- Passes the thrust of a ball screw to a sliding plate that moves wafer pods or their doors.
- Datum: the screw's axis. The sliding plate's underside is 14 above it, and a fixed plate lies 14 below.
- The sliding plate is 10 thick and has two 4.5 holes, 16 to either side of the axis, in one line across the screw.
- The ball nut has an M20 x 1 stub 10 long, behind a shoulder 24 across. On the far side of the lug at least 25 is free.
- Thrust 280 N in service and 1,000 N at the motor's peak, in both directions, at 200 mm/s.
- Clean dry air; nothing may rust or flake.
- Four per machine, 80 a year.

With only 28 between the two plates, the lug is a small block that hangs from the moving one. It is milled from 6061, which is strong enough here and quick to cut, and anodised so that it does not shed.

- **27 high.** It fills the gap but for 1 of clearance over the fixed plate.
- **M20 x 1 thread right through.** The nut screws in up to its shoulder, so it needs no flange or screws of its own. The thread leaves 3 of metal below and 4 above.
- **14 long.** This covers the 10 long stub and gives the lug a foot against tipping. At peak thrust the screws hold 1,000 x 14 / 7 = 2,000 N, 1,000 N each, or about 115 MPa in an M4.
- **Two M4 threads, 32 apart and 14 deep.** They pass beside the large thread with 4 of metal between.
- **44 wide.** That leaves 4 outside each M4 thread.

CAD program (FreeCAD, mm):

```python
"""Nut lug. z = 0 is the fixed plate's face; the screw's axis runs along y, 14 above it."""

import FreeCAD as App
import Part
from FreeCAD import Vector


def span(size, middle=0):
    return (middle - size / 2, middle + size / 2)


PY = Vector(0, 1, 0)
DOWN = Vector(0, 0, -1)
RAIL_15 = (15, 15, 4, 7.5, 5.3, 28, 34, 61.4, 26, 26, 4, 5)
SCREW_Z = 14
LUG_L = 14
LUG_HOLES_X = span(32)

thread = 20

lug = Part.makeBox(44, LUG_L, RAIL_15[5] - 1, Vector(-44 / 2, -LUG_L / 2, 1))
lug = lug.cut(Part.makeCylinder(thread / 2, LUG_L, Vector(0, -LUG_L / 2, SCREW_Z), PY))
for x in LUG_HOLES_X:
    lug = lug.cut(Part.makeCylinder(4 / 2, 14, Vector(x, 0, RAIL_15[5]), DOWN))

result = lug
Part.show(result)
```
